Twelve of these brace a round pedestal that carries a slewing boom; with 40 machines a year that makes 480.

- The pedestal tube is 570 mm in outside diameter, with a 20 mm wall. It runs up through a flat deck and is welded to it.
- A seat ring, 700 mm in outside diameter, lies on the tube with its underside 140 mm above the deck.
- The braces stand upright and radially, 30° apart.
- The deck is free for 190 mm outward from the tube.
- The boom tilts the seat with up to 410 kN m, in any direction.
- Water and grit must not collect, and a welder must be able to get at all the edges.

Each brace ties three faces together: tube, deck and the overhanging ring. A flat S355 plate, 20 mm thick and laser-cut, is enough, and 480 a year nest well on a sheet.

It is 140 mm high, to fill the space under the ring. The foot reaches 110 mm out along the deck, and stands on the outer 95 mm of that. If the ribs alone took the moment there, the worst one would carry 4 × 410 / (12 × 0.695) = 197 kN. On a foot of 95 × 20 mm that is 103 N/mm². The top is the weaker end: there it would be 4 × 410 / (12 × 0.615) = 222 kN on 45 × 20 mm, or 247 N/mm², against a yield of 345. In truth the tube takes most of it: even alone it would bear the moment at 89 N/mm².

The top is only 45 mm long. The ring overhangs the tube by 65 mm, so 20 mm remains for a weld under its edge. Between top and foot the outer edge slopes, and it ends in a 20 mm upright step, so the foot has no thin tip to burn away in welding.

The inner corner at the foot is cut off by 15 × 15 mm, to clear a 10 mm fillet between tube and deck. A square corner would sit on that weld and hold the rib 5 mm off both. The cut leaves a gap of 3.5 mm over the fillet, which the rib's own welds must close from both sides, or water and grit will collect in it.

The part in CadQuery (millimetres):

```python
"""Pedestal rib, drawn lying flat: x runs outward from the tube, y up from the deck, and z = 0 is the middle of the plate."""

import cadquery as cq

FRAME_TOP = 1005
DECK_T = 25
DECK_Z = FRAME_TOP + DECK_T
CENTRE_SEAT = 1200
SEAT_PLATE = 30
PLATE = 20
CORNER_CUT = 15  # clears the 10 mm fillet between tube and deck; the rib's own welds close the gap over it

high = CENTRE_SEAT - SEAT_PLATE - DECK_Z
rib = (
    cq.Workplane("XY")
    .polyline([(CORNER_CUT, 0), (110, 0), (110, 20), (45, high), (0, high), (0, CORNER_CUT)])
    .close()
    .extrude(PLATE / 2, both=True)
)

result = rib
```
